Last intermediate gear of a robot wheel drive, turning at up to 533 rpm and loaded hardest when the wheel jams: 0.085 N m for a few seconds.

- Fixed steel pin, 2 mm.
- Thrust faces at z 3.0 (the gear below) and z 8.8 (the cover), measured from the motor axis. A motor pinion spins below, up to z 2.65.
- Driver, on an axis 11.25 mm away: nylon, 18 teeth, module 0.5, 20°, shift +0.6, z 1.5 to 5.1. Reduction 25:18.
- Output gear, on that same axis: acetal, 32 teeth, shift +0.14, 17.24 mm over the tips, z 5.35 to 8.65. Reduction 32:12.
- Greased for life, indoors; 2,000,000 wanted each year.

The ratios call for a 25-tooth wheel and a 12-tooth pinion. Standard gears with these mates would sit 10.75 and 11.0 mm apart, not 11.25, so I shift the wheel by 0.55 modules and the pinion by 0.4.

In a jam the pinion's teeth carry 0.085 / 0.00307 = 28 N. They bear on the 3.3 mm face of the output gear, and their roots are full rounds, tangent to the flanks, to keep the notch low. Over the pin there is still a 1.49 mm rim. The wheel carries less force and is 1.9 mm wide, which keeps it 0.4 mm below the output gear.

I mould it in acetal, as one piece with a straight bore that has 0.07 mm play on the pin. It is 5.7 mm long and leaves 0.1 mm between the thrust faces. The pinion's free end is chamfered, because the output gear slides over it during assembly.

The model, in build123d:

```python
"""Third gear."""

from math import acos, cos, degrees, pi, radians, tan
from build123d import *

DRAFT = 1
LEAD_IN = 0.3
MODULE, PRESSURE_ANGLE, BACKLASH = 0.5, 20, 0.08
C_WHEEL = (25, 0.55, 1, 1.35, 0.37)
C_PINION = (12, 0.4, 0.95, 1.35, 0.52)
PIN_D = 2
PIN_PLAY = 0.07
THRUST_GAP = 0.05  # between two faces of a stack as drawn
PIN_BOSS_Z = -4.85
A_Z = (PIN_BOSS_Z + THRUST_GAP, 3)  # hub end, pinion end
C_Z = (A_Z[1] + THRUST_GAP, 4.95, 8.75)  # wheel faces, pinion end


def polar(radius, angle):
    return Vector(radius, 0).rotate(Axis.Z, angle)


def post(d, z0, z1, draft=DRAFT):
    """A boss or core pin, d across at z0, that narrows toward z1."""
    length = abs(z1 - z0)
    root = Plane(origin=(0, 0, z0), x_dir=(1, 0, 0), z_dir=(0, 0, z1 - z0))
    if not draft:
        return Solid.make_cylinder(d / 2, length, root)
    return Solid.make_cone(d / 2, d / 2 - length * tan(radians(draft)), length, root)


def lead_in(d, z, way):
    """The chamfer at the mouth of a bore that runs from z up (way 1) or down (-1)."""
    return post(d + 2 * LEAD_IN, z, z + way * 1.5 * LEAD_IN, 45)


def teeth(gear):
    """Outline of an involute spur gear with rounded roots; the first tooth points along X."""
    count, shift, addendum, dedendum, root_arc = gear
    alpha = radians(PRESSURE_ANGLE)
    pitch_r = MODULE * count / 2
    base_r = pitch_r * cos(alpha)
    tip_r = pitch_r + MODULE * (addendum + shift)
    root_r = pitch_r + MODULE * (shift - dedendum)
    foot_r = root_r + MODULE * root_arc
    thickness = MODULE * (pi / 2 + 2 * shift * tan(alpha)) - BACKLASH / 2

    def half_angle(r):
        roll = acos(min(base_r / r, 1))
        return degrees(thickness / (2 * pitch_r) + tan(alpha) - alpha - tan(roll) + roll)

    radii = [foot_r + (tip_r - foot_r) * k / 6 for k in range(7)]
    step = 360 / count
    with BuildLine() as tooth:
        Spline([polar(r, -half_angle(r)) for r in radii])
        ThreePointArc(polar(tip_r, -half_angle(tip_r)), polar(tip_r, 0), polar(tip_r, half_angle(tip_r)))
        Spline([polar(r, half_angle(r)) for r in reversed(radii)])
        ThreePointArc(polar(foot_r, half_angle(foot_r)), polar(root_r, step / 2), polar(foot_r, step - half_angle(foot_r)))
    with BuildSketch() as outline:
        make_face([edge.rotate(Axis.Z, k * step) for k in range(count) for edge in tooth.edges()])
    return outline.sketch


def toothed(gear, z0, z1):
    with BuildPart() as wheel:
        extrude(teeth(gear).moved(Pos(0, 0, z0)), amount=z1 - z0, dir=(0, 0, 1))
    return wheel.part


def pinion_teeth(gear, z0, z1):
    """A pinion whose tips are chamfered at z1, the end that slides into mesh."""
    count, shift, addendum, *_ = gear
    end_d = MODULE * (count + 2 * (shift + addendum)) - 2 * LEAD_IN
    with BuildPart() as pinion:
        add(toothed(gear, z0, z1))
        add(post(end_d, z1, z0, -45), mode=Mode.INTERSECT)
    return pinion.part


with BuildPart() as gear:
    add(toothed(C_WHEEL, C_Z[0], C_Z[1]))
    add(pinion_teeth(C_PINION, C_Z[1], C_Z[2]))
    add(post(PIN_D + PIN_PLAY, C_Z[0], C_Z[2], 0), mode=Mode.SUBTRACT)
    add(lead_in(PIN_D + PIN_PLAY, C_Z[0], 1), mode=Mode.SUBTRACT)

result = gear.part
```
